The faceplate carries chucks and fixtures on the front of an upright CNC rotary table. Distances are from the spindle's front face and axis.

- Spindle: a 133 mm face with a centring nose 70 mm in diameter and 6 mm high. Nine M10 threads, 16 mm deep, lie on a 106 mm circle: at 0°, 120° and 240°, and 35° either side of each.
- The fixed body lies 2 mm behind the spindle's face. A zero pointer on it starts 126 mm from the axis and reaches 10 mm in front of that face.
- Fixtures: up to 220 mm across, three or six equally spaced bolts, 12 mm T-slots to ISO 299, 30 H7 centre bore.
- A zero marker slides into a slot at 0° from the rim and is held by an M5 screw 114 mm from the axis.
- Load: 125 kg with its centre 150 mm in front, and 300 N m about the axis.
- Flood coolant. 300 a year.

Fixtures reach 220 mm, so I make the plate 250 mm across to leave room for clamps. Its rim clears the body's pointer by 1 mm. It is C45, turned, with milled slots and ground faces and bores.

The thickness is 40 mm. The slots go 20 mm deep, with 12 mm of metal over the 20 x 8 mm undercut and 20 mm behind it. All six run out at the rim, so T-bolts slide in from there. The marker's tongue fills the slot at 0° from 106 mm outward, so the marker comes off to let a T-bolt in there, and stays off if the bolt's head reaches past 106 mm.

Three of the spindle's screws lie on the lines of the slots at 0°, 120° and 240°. Those slots are short: their undercut stops 68 mm from the axis, clear of the screw recesses, which end at 63 mm. The other three run further in, for small chucks. The recesses are 13 mm deep, so the 10 mm heads lie 3 mm below the face.

At 300 N m each screw's share is 300 / 0.053 / 9 = 630 N, which friction under the clamped joint carries. The back has a 70 mm recess 7 mm deep, so the plate seats on the spindle's face and not on the nose. An M5 thread in the floor of the slot at 0° takes the marker, and two shallow centring rings mark the front.

The model, in FreeCAD:

```python
"""Faceplate. z = 0 is the fixed body's front face, 2 mm behind the spindle's face; z grows to the rear."""

import FreeCAD as App
import Part
from FreeCAD import Vector
from math import cos, radians, sin

EDGE = 0.5
PITCH = {3: 0.5, 4: 0.7, 5: 0.8, 6: 1, 8: 1.25, 10: 1.5}
CLEAR = {3: 3.4, 4: 4.5, 5: 5.5, 6: 6.6, 8: 9, 10: 11}
SINK = {5: 9.5, 6: 11, 8: 15, 10: 18}
PLATE_D = 250
PLATE_FRONT = -42
PLATE_BACK = -2
PLATE_BORE = 30
SLOT_W, SLOT_DEPTH, TEE_W, TEE_H, SLOT_STARTS = 12, 20, 20, 8, (78, 52)  # ISO 299 T-slot 12, short and long in turn
SLOT_FLOOR = PLATE_FRONT + SLOT_DEPTH
RINGS, RING_DEPTH = (82, 180), 0.5
BOLT_PCD = 106
BOLT_SPREAD = 35
BOLT_SINK = 13
DOG_SCREW = 114
DOG_TAP = 9
NOSE_D = 70
NOSE_L = 6

AXIS = Vector(0, 0, 1)


def polar(r, angle):
    return r * cos(radians(angle)), r * sin(radians(angle))


BOLTS = [polar(BOLT_PCD / 2, a + b) for a in (0, 120, 240) for b in (-BOLT_SPREAD, 0, BOLT_SPREAD)]
NOSE_FLOOR = PLATE_BACK - NOSE_L - 1

# The half section of the plate, its outer edges broken
PLATE = [
    (PLATE_BORE / 2 + EDGE, PLATE_FRONT),
    (PLATE_D / 2 - EDGE, PLATE_FRONT),
    (PLATE_D / 2, PLATE_FRONT + EDGE),
    (PLATE_D / 2, PLATE_BACK - EDGE),
    (PLATE_D / 2 - EDGE, PLATE_BACK),
    (NOSE_D / 2 + EDGE, PLATE_BACK),
    (NOSE_D / 2, PLATE_BACK - EDGE),
    (NOSE_D / 2, NOSE_FLOOR),
    (PLATE_BORE / 2 + EDGE, NOSE_FLOOR),
    (PLATE_BORE / 2, NOSE_FLOOR - EDGE),
    (PLATE_BORE / 2, PLATE_FRONT + EDGE),
]


def tap_drill(m):
    return round(m - PITCH[m], 1)


def tapped(m, depth, origin):
    """The drill goes two pitches past the thread."""
    thread = Part.makeCylinder(m / 2, depth, origin)
    drill = Part.makeCylinder(tap_drill(m) / 2, depth + 2 * PITCH[m], origin)
    return thread.fuse(drill)


def turned(section):
    """Revolve a closed section of (radius, z) points about the z axis."""
    points = [Vector(r, 0, z) for r, z in section]
    face = Part.Face(Part.makePolygon(points + points[:1]))
    return face.revolve(Vector(0, 0, 0), AXIS, 360)


def slot(start, width, depth, z):
    """A slot along +x with a round inner end, open at the rim."""
    end = PLATE_D / 2 + width
    a, b = Vector(start, width / 2, z), Vector(start, -width / 2, z)
    arc = Part.Arc(a, Vector(start - width / 2, 0, z), b).toShape()
    sides = Part.makePolygon([b, Vector(end, -width / 2, z), Vector(end, width / 2, z), a])
    return Part.Face(Part.Wire([arc] + sides.Edges)).extrude(Vector(0, 0, depth))


plate = turned(PLATE)

for width, depth, z in ((SLOT_W, SLOT_DEPTH, PLATE_FRONT), (TEE_W, TEE_H, SLOT_FLOOR - TEE_H)):
    for k, start in enumerate(SLOT_STARTS):
        cutter = slot(start, width, depth, z)
        for angle in (0, 120, 240):
            plate = plate.cut(cutter.rotated(Vector(0, 0, 0), AXIS, 60 * k + angle))

for d in RINGS:
    ring = turned([
        (d / 2 + RING_DEPTH, PLATE_FRONT),
        (d / 2, PLATE_FRONT + RING_DEPTH),
        (d / 2 - RING_DEPTH, PLATE_FRONT),
        (d / 2, PLATE_FRONT - RING_DEPTH),
    ])
    plate = plate.cut(ring)

for x, y in BOLTS:
    origin = Vector(x, y, PLATE_FRONT)
    hole = Part.makeCylinder(CLEAR[10] / 2, PLATE_BACK - PLATE_FRONT, origin)
    sink = Part.makeCylinder(SINK[10] / 2, BOLT_SINK, origin)
    mouth = Part.makeCone(SINK[10] / 2 + 1, SINK[10] / 2, 1, origin)
    plate = plate.cut(hole).cut(sink).cut(mouth)

plate = plate.cut(tapped(5, DOG_TAP, Vector(DOG_SCREW, 0, SLOT_FLOOR)))

result = plate.removeSplitter()
Part.show(result)
```
